Room air enters a clean bench through two washable foam pads that lie on its roof. Each pad needs a cover that holds it down and lets the air in.

- Datum: the centre of the pad's footprint, on the roof's top surface.
- The pad is 620 mm across the bench, 360 mm front to back and 15 mm thick. Air passes down through openings in the roof below it.
- The blower beneath draws up to 750 m³/h.
- The roof has four M4 nuts, 250 mm to either side and 192 mm ahead of and behind the datum.
- The second pad's centre is 800 mm to the side. The roof is 2,040 mm above the floor, and the bench may be 2,300 mm high.
- Users take the pad out for washing.
- The shop cuts and folds sheet and has no budget for moulds. It needs 800 covers a year.

Holding a soft pad flat takes a shallow lid, and passing air takes as much opening as the lid can spare. Both come from one blank of 1.2 mm DC01, laser-cut, folded and powder-coated.

The lid is an upturned tray, 620 × 360 × 15 mm inside, so it locates the pad on all sides without crushing it. Flanges reach about 21 mm out at front and rear and carry the four screws in 5.5 mm holes. The end walls stop 0.5 mm above the roof, so the flanges seat first.

The top has 144 slots of 94 × 11 mm, at 100 × 14 mm pitch. Together they open 144 × 1,008 mm² = 0.145 m², about 72% of the slotted field. At full flow the air passes at 750 / 3,600 / 0.145 = 1.4 m/s, which costs the blower little pressure.

Webs of 3 mm between the slots and 6 mm between their ends keep the foam from lifting out.

The part in build123d (millimetres):

```python
"""Grille."""

from build123d import *

T = 1.2
BEND_R = 2                                 # inside radius of the bends
PREFILTER = (620, 360, 15)
SCREW_HOLE = 5
SIDES = (1, -1)
UP = (0, 0, 1)


def corners(dx, dy):
    return [(i * dx / 2, j * dy / 2) for i in SIDES for j in SIDES]


GRILLE_HOLES = corners(PREFILTER[0] - 120, PREFILTER[1] + 24)


def folded(plane, points, start, end, t=T, radii=None):
    """Sheet that lies left of a polyline in plane, from start to end along the normal."""
    path = [Vector(p) for p in points]
    lefts = [Vector(UP).cross(b - a).normalized() for a, b in zip(path, path[1:])]
    inner = [p + (m + n) * t / (1 + m.dot(n)) for p, m, n in zip(path, lefts[:1] + lefts, lefts + lefts[-1:])]
    middle = plane.offset((start + end) / 2)
    with BuildPart() as sheet:
        with BuildSketch(middle):
            Polygon(*path, *inner[::-1], align=None)
        extrude(amount=(end - start) / 2, both=True)
        for n, r in enumerate(radii or [max(BEND_R, t)] * (len(path) - 2), 1):
            hollow, ridge = (inner[n], path[n]) if lefts[n - 1].cross(lefts[n]).Z > 0 else (path[n], inner[n])
            for corner, radius in ((hollow, r), (ridge, r + t)):
                fillet(sheet.edges().sort_by_distance(middle.from_local_coords(corner))[0], radius)
    return sheet.part


x, y, z = PREFILTER[0] / 2, PREFILTER[1] / 2, PREFILTER[2]
with BuildPart() as grille:
    add(folded(Plane.YZ, [(-y - 22, 0), (-y, 0), (-y, z), (y, z), (y, 0), (y + 22, 0)], BEND_R - x, x - BEND_R))
    add(folded(Plane.XZ, [(-x, 0.5), (-x, z), (x, z), (x, 0.5)], BEND_R - y, y - BEND_R))
    with BuildSketch():
        with GridLocations(100, 14, 6, 24):
            SlotOverall(94, 11)
        with Locations(*GRILLE_HOLES):
            Circle((SCREW_HOLE + 0.5) / 2)
    extrude(amount=z + T, mode=Mode.SUBTRACT)

result = grille.part
```
